A sheet-steel hood over a stone saw's table drive is open at its rear end. This part closes it and lets warm air out.

- Hood: 2 mm sheet, 590 wide and 301 high outside, standing on a flat steel base. Datum: its lower corner at the motor end.
- Stone slabs pass 316 above the base, so nothing may reach that height.
- Inside is a 1.5 kW motor, whose fan end is 30 from the datum corner's wall. It needs at least 50 cm² of opening near that end.
- Water runs over the base, so openings must start at least 120 above it.
- The nearest turning part is 290 inside. Fingers mustn't reach it.
- No load but knocks. 60 a year.

Closing the hood takes a flat sheet with the hood's own outline, 590 x 301. I use 2 mm S235, the same thickness as the hood, so the two weld together without burning through. Its top ends flush with the hood, 15 mm below a passing slab.

For air, five slots of 160 x 8 are cut one above the other at a pitch of 20. Together they open 63 cm². Their middle is 130 mm from the motor end, beside the motor. The lowest edge is 152 mm above the base, out of the running water.

A width of 8 mm lets a fingertip in but not a hand, and the nearest moving part is 290 mm behind. The round slot ends leave no sharp corners where a crack could start.

Outline and slots come from one laser cut; there are no bends. It is painted together with the hood.

CAD program (CadQuery, mm):

```python
"""Hood back, drawn where it stands in the machine: x runs away from the motor end and z is up.

The datum corner is at x = -440, z = 324, and the face toward the hood at y = 1270.
"""

import cadquery as cq


def row(count, pitch, centre=0):
    return [centre + pitch * (k - (count - 1) / 2) for k in range(count)]


HEAVY = 20
TABLE_TOP = 640
MODULE = 4
PINION_TEETH = 24
PINION_RADIUS = MODULE * PINION_TEETH / 2
RACK_SIZE = 40
CARRIER_Z = (565, 605)
PINION_Z = CARRIER_Z[0] - RACK_SIZE + MODULE - PINION_RADIUS
TABLE_GEAR = (90, 103, 135, 130, 35, 130, 165, 280)  # NMRV 090, standing with its worm and motor below
SHIM = (35, 2)  # side and thickness of the shims under the table drive
BASE_TOP = PINION_Z - TABLE_GEAR[2] - HEAVY - SHIM[1]
HOOD_X = (-440, 150)
HOOD_Y = (615, 1270)
HOOD_TOP = TABLE_TOP - 15
THIN = 2


def make_hood_back():
    return (
        cq.Workplane("XZ", origin=(0, HOOD_Y[1] + THIN, 0))
        .moveTo(sum(HOOD_X) / 2, (BASE_TOP + HOOD_TOP) / 2)
        .rect(HOOD_X[1] - HOOD_X[0], HOOD_TOP - BASE_TOP)
        .pushPoints([(HOOD_X[0] + 130, z) for z in row(5, 20, 520)])
        .slot2D(160, 8)  # vents
        .extrude(THIN)
    )


result = make_hood_back()
```
